A gearmotor with a socket for 6.35 mm square bar, 11.5 mm deep, drives a robot's wheel and a gear through this shaft. From the shaft's motor end, plain bearings with 8.1 mm round bores are centred at 20 and 67 mm, the gear sits from 35 to 45.5 mm and the wheel's hub from 69.7 to 106 mm, both with 6.45 mm square bores. Two collars, from 11.4 to 16.9 mm and from 45.5 to 51 mm, and a loose sleeve between the inner bearing and the gear have 8.1 mm round bores too. A set screw on a flat of the shaft locks each collar, and together they hold the shaft endways. The wheel loads it with 31 N, as far out as 97 mm, a stuck wheel can draw 2.1 N m through it, it runs at 200 rpm in a dry room, and 80 are needed a year.

Three of the eight neighbours want a square and five want a round. Drawn square bar with rounded corners serves both. With 1.2 mm corners, a 6.35 mm square measures 8.0 mm over the corners, so it turns in the 8.1 mm bores as it is. No journals are turned and no keys are cut.

Bending is greatest at the outer bearing: 31 N × 30 mm = 0.93 N m. Across the corners, where the square is weakest, the modulus is 31 mm³, which gives 30 MPa. The stuck wheel's torque adds 2,100 / (0.208 × 6.35³) = 39 MPa in shear. C45 steel carries both with a wide margin.

The bar is sawn to 106 mm, so it stops 0.5 mm short of the socket's floor and ends flush with the hub. Both ends get a 45 degree chamfer that narrows them to 6.5 mm, which leads the corners into the square bores. Zinc plating keeps off rust.

CAD program (FreeCAD, mm):

```python
"""Wheel shaft."""

import FreeCAD as App
import Part
from FreeCAD import Vector

SHAFT_W = 6.35
SHAFT_CORNER = 1.2
SHAFT_TIP_D = 6.5
SHAFT_EDGE = 1
WHEEL_SHAFT_L = 106


def slab(x0, x1, y0, y1, z0, z1, corner):
    box = Part.makeBox(x1 - x0, y1 - y0, z1 - z0, Vector(x0, y0, z0))
    uprights = [e for e in box.Edges if abs(e.tangentAt(e.FirstParameter).z) > 0.9]
    return box.makeFillet(corner, uprights)


def chamfered_ends(bar, d, length, edge):
    """Turns the corners off both ends of a square bar."""
    r = d / 2
    profile = Part.makePolygon([
        Vector(0, 0, 0),
        Vector(r, 0, 0),
        Vector(r + edge, 0, edge),
        Vector(r + edge, 0, length - edge),
        Vector(r, 0, length),
        Vector(0, 0, length),
        Vector(0, 0, 0),
    ])
    turned = Part.Face(profile).revolve(Vector(0, 0, 0), Vector(0, 0, 1), 360)
    return bar.common(turned)


shaft = slab(-SHAFT_W / 2, SHAFT_W / 2, -SHAFT_W / 2, SHAFT_W / 2, 0, WHEEL_SHAFT_L, SHAFT_CORNER)
result = chamfered_ends(shaft, SHAFT_TIP_D, WHEEL_SHAFT_L, SHAFT_EDGE)
Part.show(result)
```
